We need a small pull loop on the front of a humanoid robot's pelvis, so that a tether strap can hold or steady the machine.

- Datum: middle of the pelvis's top, on the waist's yaw axis; x forward, y left, z up. The pelvis reaches down to z −150.
- It roots in two solid round posts, 9 mm thick, that run along x at y ±29, z −72. They start at x 48 and end in the skin at about x 58. You may drill them right through.
- A cover 2 mm thick lies on the skin, with a hole about 6 mm wide in front of each post. At z −34 on the centre line its outside is at about x 58.
- A strap 25 mm wide and 4 mm thick must pass behind the loop's top, near z −34.
- Load: 250 N straight forward at the top.
- Nothing may stand beyond x 75.
- Indoors, handled daily. 2,000 a year.

The pull acts 38 mm above the roots, so bending at the foot of each leg decides the rod. With 5 mm rod, each leg takes 125 N × 38 mm = 4,750 N·mm. Over a section modulus of 12.3 mm³ that is 387 MPa. Soft rod would be close to yielding. I therefore bend annealed 42CrMo4 and then quench and temper it. A thicker rod would leave less of the 9 mm posts; 5 mm leaves about 2 mm all round.

The loop is one rod with four bends of 8 mm radius. Its ends run forward from x 48 to x 66, the legs rise to z −34, and a bar joins them. The bar's inner side is at x 63.5, which leaves about 5 mm behind it for the 4 mm strap. Between the bends the bar is straight for 42 mm, so the strap lies flat. The straight ends fill the posts' whole depth, about 10 mm, and are bonded there. Black paint protects the steel.

The model, in FreeCAD:

```python
"""Handle."""

import FreeCAD as App
import Part
from FreeCAD import Vector

X = Vector(1, 0, 0)
HANDLE_WIRE, HANDLE_HALF, HANDLE_LOW, HANDLE_HIGH, HANDLE_X, HANDLE_ROOT, HANDLE_BEND = 5, 29, -72, -34, 66, 48, 8

corners = [(HANDLE_ROOT, HANDLE_HALF, HANDLE_LOW), (HANDLE_X, HANDLE_HALF, HANDLE_LOW), (HANDLE_X, HANDLE_HALF, HANDLE_HIGH)]
points = [Vector(*p) for p in (*corners, *((x, -y, z) for x, y, z in corners[::-1]))]

edges = []
here = points[0]
for before, corner, after in zip(points, points[1:], points[2:]):
    into, out = (corner - before).normalize(), (after - corner).normalize()
    start, end = corner - into * HANDLE_BEND, corner + out * HANDLE_BEND
    centre = start + out * HANDLE_BEND
    middle = centre + (into - out).normalize() * HANDLE_BEND
    edges.append(Part.LineSegment(here, start).toShape())
    edges.append(Part.Arc(start, middle, end).toShape())
    here = end
edges.append(Part.LineSegment(here, points[-1]).toShape())
path = Part.Wire(edges)

profile = Part.Wire(Part.makeCircle(HANDLE_WIRE / 2, points[0], X))
result = path.makePipeShell([profile], True, False)
Part.show(result)
```
